A talking robot must not hear its own loudspeakers through the inside of its body. Each of its two microphones listens through a small hole in a removable front panel, and the joint between panel and microphone has to be closed to sound.

- The microphone sits in a fixed boss with a flat end of 10 mm diameter.
- Facing it, the panel has a post of 10 mm diameter with a 3.5 mm sound hole.
- With the panel on, the two faces are 2 mm apart, give or take a few tenths.
- Only small magnets hold the panel, so each seal may push with 1 N at most.
- The seal stays on the boss when the panel comes off.
- Twenty a year.

One newton rules out solid rubber, which would lift the panel off its magnets before it closed the gap. The seal is therefore a ring of soft EPDM foam, laser-cut from sheet with one sticky face that keeps it on the boss.

It is 3 mm thick in a gap of 2 mm. Squeezed by a third, it still touches both faces if the printed parts are a few tenths out.

The outside is 10 mm, the same as both faces, so all of the ring is pressed. The hole is 3.5 mm and continues the panel's sound hole without a step or a hollow. That leaves 3.25 mm of foam all round.

Its area is 69 mm². At 4 kPa it pushes with 0.28 N.

CAD program (build123d, mm):

```python
"""Microphone gasket."""

from build123d import *

FOAM_T = 3
MIC_BOSS = 10
MIC_WAY = 3.5
LOW = (Align.CENTER, Align.CENTER, Align.MIN)
Z = Vector(0, 0, 1)


def facing(at, way):
    """A place at a point, with its z along a direction."""
    return Plane(origin=at, z_dir=way).location


def rods(points, way, d, length, mode=Mode.ADD):
    """Round bosses that run from each point along a direction."""
    with Locations(*[facing(p, way) for p in points]):
        return Cylinder(d / 2, length, align=LOW, mode=mode)


def holes(points, way, d, depth):
    return rods(points, way, d, depth, Mode.SUBTRACT)


bore = MIC_WAY
outside = MIC_BOSS
z0 = 0
z1 = FOAM_T
shank = None

with BuildPart() as part:
    rods([(0, 0, z0)], Z, outside, z1 - z0)
    if shank:
        rods([(0, 0, z0)], -Z, shank, 0.9)
    if bore:
        holes([(0, 0, z0 - 1)], Z, bore, z1 - z0 + 1)

result = part.part
```
